- Links a robot's head to its guide and belt through a slotted cover. x from the guide blocks' face toward the head, y from the part's middle along the travel, z up from the rail's axis.
- Two blocks, 32 high, at y ±22, each with M3 at 20 (y) × 25 (z).
- Belt 9 wide, centred at x −0.65, its flat back at z 27.65. Clamp screws: M3 at x −8.15/6.85, y ±8.
- Cover at x 14 to 15.5, with slots 8 high at z −6 and 10 high at z 22.
- Head plate at x 22.5: M3 at y ±18, z −6/22; 3 mm dowels at (y,z) −10,−6 and 10,22.
- Ø8 buffers at x 4, z 11 in front and −1 behind must be met at y ±44.
- At the front end of travel an idler flange of R11 stands at y −34.5, z 38.
- Loads: head 26 N at x 52; belt 55 N.
- 40 a year.

Blocks, belt and head meet this part on three sides and have to stay square to each other, so it is milled from one block of 6061 aluminium and anodised.

The body is a plate 11 mm thick on the blocks, with a 2 mm shoulder that rests on their upper edges and sets the head level. It is 88 mm long, longer than the blocks, so that the buffers strike it and not the guides.

Two tabs, 6 mm thick and 50 mm wide, pass the slots with 1 and 2 mm to spare above and below. They lie 28 mm apart, so the head's overhang, 41 mm beyond their roots, puts about 26 × 41 / 28 = 38 N on each. Each has its own dowel.

A ledge 30 mm long reaches back under the belt, flush with its flat side, and takes the clamp. The upper corners slope down to z 20. A square corner at z 27.65 would strike the idler's flange, which reaches down to z 27.

The part in OpenSCAD (millimetres):

```openscad
// Y carriage.

$fn = 96;
eps = 0.01;

RIGHT = [0, 90, 0];  // turns +z to the way that a face looks
UP = [0, 0, 0];
PITCH = 0.5;  // M3
CLEAR = 3.4;
SPOT = 6.2;  // counterbores for cap screws
SMALL_DOWEL = 3;
TIGHT = -0.02;
LEAD_IN = 0.5;

// Every point with one of these x, y and z.
function grid(xs, ys, zs) = [for (x = xs) for (y = ys) for (z = zs) [x, y, z]];

function pair(half, middle = 0) = [middle - half, middle + half];

SIZE_15 = [15, 10, 12.6, 40, 16, 4, 32, 42.1, 26.7, 20, 25, 4];
TOP_15 = SIZE_15[4];
DATUM_H = 2;
BELT_PITCH = 3;
BELT_BACK = 0.8;
Y_TEETH = 20;
Y_BELT_W = 9;
HUB_L = 7.5;
FLANGE_T = 1.2;
FACE_PLAY = 1.3;
Y_PITCH_R = Y_TEETH * BELT_PITCH / (2 * PI);
Y_PULLEY_W = Y_BELT_W + FACE_PLAY + 2 * FLANGE_T;
Y_CLAMP_L = 30;
CLAMP_EDGE = 7;
SHIM_T = 0.5;
WALL_X = -3;
ARM_SLOTS = [23, 51];
Y_RAIL_Z = 29;
Y_DRIVE_Z = 67;
Y_FLANGE_T = 1;
RING_PROUD = Y_FLANGE_T + SHIM_T;
Y_BELT_X = WALL_X + RING_PROUD + HUB_L + Y_PULLEY_W / 2;
Y_CARRIAGE_L = 88;  // it is longer than its blocks, so that the buffers meet it
Y_CARRIAGE_T = 11;
Y_CARRIAGE_LOW = -17;
Y_BLOCK_Y = pair(22);
LEDGE_X = -14;
LEDGE_LOW = 18;
LEDGE_TOP = Y_DRIVE_Z - Y_RAIL_Z - Y_PITCH_R - BELT_BACK;
TAB_L = 50;
TAB_T = 6;
TAB_END = 22.5;
TAB_SCREWS = grid([TAB_END], pair(18), [for (z = ARM_SLOTS) z - Y_RAIL_Z]);
TAB_DOWELS = [for (i = [0, 1]) [TAB_END, pair(10)[i], ARM_SLOTS[i] - Y_RAIL_Z]];
Y_BLOCK_SCREWS = [
    for (y = Y_BLOCK_Y)
        for (p = grid([Y_CARRIAGE_T], pair(SIZE_15[9] / 2, y), pair(SIZE_15[10] / 2))) p
];
Y_CLAMP_X = Y_BELT_X - WALL_X - TOP_15;
Y_CLAMP_SCREWS = grid(pair(Y_BELT_W / 2 + 3, Y_CLAMP_X), pair(Y_CLAMP_L / 2 - CLAMP_EDGE), [LEDGE_TOP]);

// Places on a face that looks this way.
module facing(way, points) {
    for (p = points) translate(p) rotate(way) children();
}

module drill(way, points, d, depth) {
    facing(way, points)
        translate([0, 0, -depth]) cylinder(d = d, h = depth + eps);
}

// Blind threads for M3 screws that go in by reach, with the run-out of tap and drill.
module tap(way, points, reach) {
    drill(way, points, 3, reach + 2 * PITCH);
    drill(way, points, 3 - PITCH, reach + 3.6 * PITCH);
}

module counterbore(way, points, sink, depth) {
    drill(way, points, CLEAR, depth);
    drill(way, points, SPOT, sink);
}

module lead_in(way, points, d, size = LEAD_IN) {
    facing(way, points)
        translate([0, 0, -size])
            cylinder(r1 = d / 2, r2 = d / 2 + size + eps, h = size + eps);
}

// A hole for a dowel, an axle, a bearing or a pilot.
module seat(way, points, d, depth) {
    drill(way, points, d, depth);
    lead_in(way, points, d);
}

// A box between these limits.
module block(x, y, z) {
    translate([x[0], y[0], z[0]])
        cube([x[1] - x[0], y[1] - y[0], z[1] - z[0]]);
}

half = Y_CARRIAGE_L / 2;
datum = SIZE_15[6] / 2;
slope = 20;
corner_r = 2;

// The top corners slope away from the pulleys.
module outline() {
    hull() {
        for (y = pair(half - corner_r))
            translate([y, Y_CARRIAGE_LOW + corner_r]) circle(corner_r);
        polygon([[half, slope], [slope, LEDGE_TOP], [-slope, LEDGE_TOP], [-half, slope]]);
    }
}

difference() {
    union() {
        translate([-DATUM_H, 0, 0])
            rotate([90, 0, 90])
                linear_extrude(Y_CARRIAGE_T + DATUM_H) outline();
        block([LEDGE_X, 0], pair(Y_CLAMP_L / 2), [LEDGE_LOW, LEDGE_TOP]);  // ledge under the belt
        for (z = ARM_SLOTS)  // tabs through the cover's slots
            block([Y_CARRIAGE_T - eps, TAB_END], pair(TAB_L / 2), pair(TAB_T / 2, z - Y_RAIL_Z));
    }
    block([-DATUM_H - eps, 0], pair(half + eps), [Y_CARRIAGE_LOW - eps, datum]);  // leaves a shoulder over the blocks
    counterbore(RIGHT, Y_BLOCK_SCREWS, 4.5, Y_CARRIAGE_T + eps);
    tap(RIGHT, TAB_SCREWS, 8);
    seat(RIGHT, TAB_DOWELS, SMALL_DOWEL + TIGHT, 7);
    tap(UP, Y_CLAMP_SCREWS, 6);
}
```
